Four bolts hold a steering coupling together, so 80,000 are needed a year.

- Measured from under the head, the clamped stack is either a 13 mm bush and an 8 mm ear, or a 6 mm foot and a 13 mm bush. All holes are 8.5 mm, with a 0.3 mm chamfer at 45 degrees where the head bears, which leaves room for the fillet under it.
- Then come a 1.6 mm washer and an 8 mm high M8 lock nut.
- Preload is about 23 kN at 35 N m. The sideways load is 2 kN, and the pieces should stay centred.
- The head sits in a narrow space beside a fork: at most 4 mm high, held from the side with a 13 mm open spanner.
- Road salt.

The longer stack needs 21 + 1.6 + 8 = 30.6 mm, so a 33 mm bolt shows 2.4 mm beyond the nut.

A plain 8.25 mm shank runs 17 mm. It crosses the joint between the pieces, at 13 or 6 mm, and keeps them within the holes' 0.25 mm of play. The thread starts at 18.5 mm, ahead of the nut in both stacks.

The head is round, 16 mm across and 3.5 mm high, with two flats trimmed to 13 mm for the spanner. Heading and thread rolling suit the quantity.

Preload puts 23,000 / 36.6 = 630 MPa on the thread, so the 23MnB4 is hardened to class 10.9. Zinc flake protects it without acid plating, which can embrittle hard bolts.

The part in OpenSCAD (millimetres):

```openscad
// Disc bolt.

$fn = 96;

M8 = 8;
M8_CLEAR = 8.5;
POINT = 0.8;
BOLT_L = 33;
HEAD_D = 16;
HEAD_H = 3.5;
HEAD_AF = 13;
FIT_D = M8_CLEAR - 0.25;
FIT_L = 17;
HEAD_ROOT = 0.4;

// Points of a quarter arc about c, from angle a0 to a1
function arc(c, r, a0, a1, n = 24) =
    [for (i = [0:n]) let (a = a0 + (a1 - a0) * i / n) c + r * [cos(a), sin(a)]];

module profile() {
    polygon(concat(
        [
            [0, -BOLT_L],
            [M8 / 2 - POINT, -BOLT_L],
            [M8 / 2, POINT - BOLT_L],
            [M8 / 2, -FIT_L - 0.2],
            [FIT_D / 2, -FIT_L]
        ],
        arc([FIT_D / 2 + HEAD_ROOT, -HEAD_ROOT], HEAD_ROOT, 180, 90),
        arc([HEAD_D / 2 - 0.4, 0.4], 0.4, -90, 0),
        arc([HEAD_D / 2 - 1.2, HEAD_H - 1.2], 1.2, 0, 90),
        [[0, HEAD_H]]
    ));
}

intersection() {
    rotate_extrude() profile();
    cube([2 * HEAD_D, HEAD_AF, 3 * BOLT_L], center = true);
}
```
